Design the moving table that carries a plate washer's removable plate holder. 1,000 a year.

Datum is the middle of the drive block's top, which is 14 mm wide and 30 mm long, with M3 threads at y ±10 (y runs back). The holder is flat underneath, 146 mm wide, from y -103 to 33. It drops over two upright 4 mm dowels at x ±68.5, y -51, and is lifted off daily. Two posts with 9 mm feet stand beside it at x ±78, y 9, on M3 screws from above.

Spills come through 6 mm holes in the holder at x ±45, y -91 and -11, and x ±55, y 7. They must fall on through.

Holder and plate weigh 3.5 N, but a hand may lean with 20 N on the handle, 119 mm in front of the datum. The deck is 2 mm below the table back from y -105; in front of that it rises to 1 mm below the holder. At its sides there is room to x ±81 in front of y -4, and ±83 behind. Buffer and ethanol wet it.

The load hangs far in front of a small block, so stiffness for little moving weight decides. A 3 mm aluminium sheet, lasered and folded, gives that.

Both long edges are bent up 14 mm. This raises the second moment of area from about 360 to 3,900 mm⁴, some ten times that of the flat sheet. With 20 N on the handle, 104 mm in front of the block's edge, the stress in the folded edges is 2,080 x 11.6 / 3,900 = 6 MPa. It is higher where the sheet hands the load to the 14 mm wide block: if a strip of that width took it all, it would be 2,080 x 6 / (14 x 3²) = 99 MPa, still below the 160 MPa or so at which 5052-H32 yields. The folded edges stand 3 mm clear of the holder and end above the block, where the bending is taken up. Behind them the sheet is flat, with two ears for the posts.

The dowels are pressed into holes reamed to 3.98 mm after folding. The screws into the block are countersunk, so the holder lies flat over them. The spill holes are 9 mm, 1.5 mm larger all round than those above, so drops fall through without wetting the joint.

Only its weight keeps the holder down under a leaning hand, so the sheet must reach well under the handle. The folded edges end at y -99. If the whole table ended there, 20 N on the handle's end would give 20 x 20 = 400 N·mm against 3.5 x 64 = 224 from the weight, and the holder would tip from about 11 N; at y -104, just short of the deck's step, it would still tip from about 16 N. So a tongue 47 mm wide, like the handle, carries the sheet forward to y -109, where 20 x 10 = 200 stands against 3.5 x 74 = 259.

The deck is in the tongue's way: in front of y -105 it stands 2 mm above the tongue's underside. The deck's designer is asked to bring its low part forward to y -112 there, over a width of 53 mm, which leaves 3 mm in front of the tongue and at each side. Without that the table doesn't fit.

The folded edges have no holes, as nothing is fixed to them.

The model, in OpenSCAD:

```openscad
// Slide: the moving table. The brief's datum, the middle of the block's top, is at [0, 119, 68] here.
// "Carrier" is the plate holder.

$fn = 96;
eps = 0.01;

CARRIER_Z = 71;
NEST_Y = 68;
PIN_HOLE = 3.98;
CARRIER_PINS = [[-68.5, NEST_Y], [68.5, NEST_Y]];
POST_X = 78;
POST_Y = 128;
POST_FOOT_D = 9;
NEEDLE_Y = 126;
TROUGH_L = 110;
SPILL_D = 6;
SPILLS = [for (p = [[45, 28], [45, 108], [TROUGH_L / 2, NEEDLE_Y]], s = [-1, 1]) [s * p[0], p[1]]];  // an overflow drops through carrier and slide
SLIDE_T = 3;
SLIDE_W = 158;
SLIDE_FRONT = 20;
TONGUE_FRONT = 10;  // far enough under the carrier's handle that a leaning hand doesn't tip the carrier
TONGUE_W = 47;  // as wide as the handle
SLIDE_REAR = 140;
SLIDE_RAIL = 14;
DRIVE_Y = 119;
SLIDE_SCREWS = [-10, 10];

function unit(v) = v / norm(v);

// Points of the arc that rounds corner p, between its neighbours a and b.
function rounded(a, p, b, r) =
    let (
        ua = unit(a - p),
        ub = unit(b - p),
        angle = acos(ua * ub),
        centre = p + unit(ua + ub) * r / sin(angle / 2),
        start = p + ua * r / tan(angle / 2) - centre,
        from = atan2(start[1], start[0]),
        sweep = sign(cross(-ua, ub)) * (180 - angle),
        n = ceil($fn * abs(sweep) / 360)
    )
    [for (i = [0 : n]) centre + r * [cos(from + sweep * i / n), sin(from + sweep * i / n)]];

// A face through corners [u, v] or [u, v, radius].
module outline(corners) {
    n = len(corners);
    xy = [for (c = corners) [c[0], c[1]]];
    polygon([
        for (i = [0 : n - 1])
            each is_undef(corners[i][2])
                ? [xy[i]]
                : rounded(xy[(i + n - 1) % n], xy[i], xy[(i + 1) % n], corners[i][2])
    ]);
}

// A hole's cutter, down from the origin.
module bore(d, depth) {
    translate([0, 0, -depth])
        cylinder(h = depth + eps, d = d);
}

module countersunk(r, sink_r, depth) {
    bore(2 * r, depth);
    translate([0, 0, -sink_r])
        cylinder(h = sink_r + eps, r1 = 0, r2 = sink_r + eps);
}

// Section of a sheet with both edges bent up.
module channel(half, low, height, t) {
    outline([
        [-half, low + height], [-half, low, 2 * t],
        [half, low, 2 * t], [half, low + height],
        [half - t, low + height], [half - t, low + t, t],
        [t - half, low + t, t], [t - half, low + height]
    ]);
}

module slide_blank() {
    low = CARRIER_Z - SLIDE_T;
    flat = SLIDE_W / 2 - 2 * SLIDE_T - 3;
    ear = POST_X + POST_FOOT_D / 2;
    right = [
        [flat, POST_Y - 14 - eps],
        [flat, POST_Y - 6, 2],
        [ear, POST_Y - 6, 3],
        [ear, POST_Y + 6, 3],
        [flat - 6, SLIDE_REAR, 5]
    ];
    left = [for (i = [len(right) - 1 : -1 : 0]) [-right[i][0], right[i][1], right[i][2]]];

    difference() {
        union() {
            translate([0, POST_Y - 14, 0])
                rotate([90, 0, 0])
                    linear_extrude(POST_Y - 14 - SLIDE_FRONT)
                        channel(SLIDE_W / 2, low, SLIDE_RAIL, SLIDE_T);
            translate([0, 0, low])
                linear_extrude(SLIDE_T)
                    outline(concat(right, left));
            translate([0, 0, low])  // tongue under the handle
                linear_extrude(SLIDE_T)
                    outline([
                        [TONGUE_W / 2, SLIDE_FRONT + eps], [-TONGUE_W / 2, SLIDE_FRONT + eps],
                        [-TONGUE_W / 2, TONGUE_FRONT, 2], [TONGUE_W / 2, TONGUE_FRONT, 2]
                    ]);
        }
        for (x = [-POST_X, POST_X])
            translate([x, POST_Y, CARRIER_Z])
                bore(3, SLIDE_T + 1);
        for (y = SLIDE_SCREWS)
            translate([0, DRIVE_Y + y, CARRIER_Z])
                countersunk(1.7, 3.4, SLIDE_T + 1);
        for (p = SPILLS)
            translate([p[0], p[1], CARRIER_Z])
                bore(SPILL_D + 3, SLIDE_T + 1);
    }
}

// Reamed through a 3 mm sheet.
module dowel_holes(places, z) {
    for (p = places)
        translate([p[0], p[1], z])
            bore(PIN_HOLE, 6);
}

difference() {
    slide_blank();
    dowel_holes(CARRIER_PINS, CARRIER_Z);
}
```
